A welded connector box on a robot's base needs its two ends closed. Seen from the side, with y pointing toward the robot and z up from the deck, the box's folded hood has its sheet's middle line from (-590, 36) up to (-555, 300) and back to (-395, 300). The flat back plate's mounting face is at y = -395 and must stay free of weld. Hood and back are 3.04 mm steel and fit between the two ends. Earth studs of M6 and M8 will be welded to these ends, and plugs are pulled by hand nearby. The box stands in oil mist and dust, and 400 ends are needed a year.

The end is a flat blank, laser-cut from the same 3.04 mm S235 as the hood and back, so the corner welds join equal thicknesses and the earth studs have enough metal to weld to. The outline follows the hood, but stands about 1.5 mm proud of its outer skin along the front and the roof. That small step gives the corner weld a ledge and hides the hood's bending tolerance.

At the rear the edge is flush with the mounting face at y = -395, so the box still sits flat. All corners have a 4 mm radius. That rounds only the outline: the laser leaves the cut edges sharp, and they stand proud where hands pull the plugs, so they are rounded to 0.5 mm all round before the end is welded in. Both faces get this, since either can lie outside, and about 1 mm of the step stays flat for the weld. There are no holes, since the studs are welded on, and the same blank serves both ends.

The part in build123d (millimetres):

```python
"""Box side, lying flat: x and y here are the box's y and z, and the thickness runs along z."""

import math
from typing import NamedTuple
from build123d import *

Z = Vector(0, 0, 1)


def polygon(points):
    with BuildSketch(mode=Mode.PRIVATE) as sketch:
        turn = sum(a[0] * b[1] - a[1] * b[0] for a, b in zip(points, [*points[1:], points[0]]))
        Polygon(*(points if turn > 0 else points[::-1]), align=None)
    return sketch.sketch


def oval(circles):
    """The outline of a band drawn tight round circles (x, y, r)."""
    mx, my = (sum(c[i] for c in circles) / len(circles) for i in (0, 1))
    circles = sorted(circles, key=lambda c: math.atan2(c[1] - my, c[0] - mx))
    on = lambda c, a: (c[0] + c[2] * math.cos(a), c[1] + c[2] * math.sin(a))
    with BuildSketch(mode=Mode.PRIVATE) as sketch:
        if len(circles) == 1:
            with Locations(circles[0][:2]):
                Circle(circles[0][2])
        else:
            pairs = list(zip(circles, circles[1:] + circles[:1]))
            leave = [math.atan2(b[1] - a[1], b[0] - a[0]) - math.acos((a[2] - b[2]) / math.dist(a[:2], b[:2])) for a, b in pairs]
            with BuildLine():
                for k, (a, b) in enumerate(pairs):
                    ThreePointArc(on(a, leave[k - 1]), on(a, leave[k - 1] + (leave[k] - leave[k - 1]) % math.tau / 2), on(a, leave[k]))
                    Line(on(a, leave[k]), on(b, leave[k]))
            make_face()
    return sketch.sketch


class Plate(NamedTuple):
    """A flat piece on z = 0: an outline of circles (x, y, r) or corners (x, y), windows cut with it, and machined features."""

    thick: float
    outline: list
    windows: list = ()
    cuts: list = ()
    edge: float = 0  # radius of the top edge

    def blank(self):
        with BuildPart() as part:
            extrude(oval(self.outline) if len(self.outline[0]) == 3 else polygon(self.outline), self.thick, dir=Z)
            if self.edge:
                fillet(part.edges().group_by(Axis.Z)[-1], self.edge)
            for window in self.windows:
                extrude(oval(window), self.thick, dir=Z, mode=Mode.SUBTRACT)
        return part.part


BOX_FACE = -395
BOX_SHEET = 3.04
BOX_SIDE = Plate(BOX_SHEET, [(-589, 38, 4), (-554, 299, 4), (BOX_FACE - 4, 299, 4), (BOX_FACE - 4, 38.5, 4)])

EDGE_RADIUS = 0.5  # on both faces, since either can lie outside; rounded before welding

with BuildPart() as side:
    add(BOX_SIDE.blank())
    levels = side.edges().group_by(Axis.Z)
    fillet([*levels[0], *levels[-1]], EDGE_RADIUS)

result = side.part
```
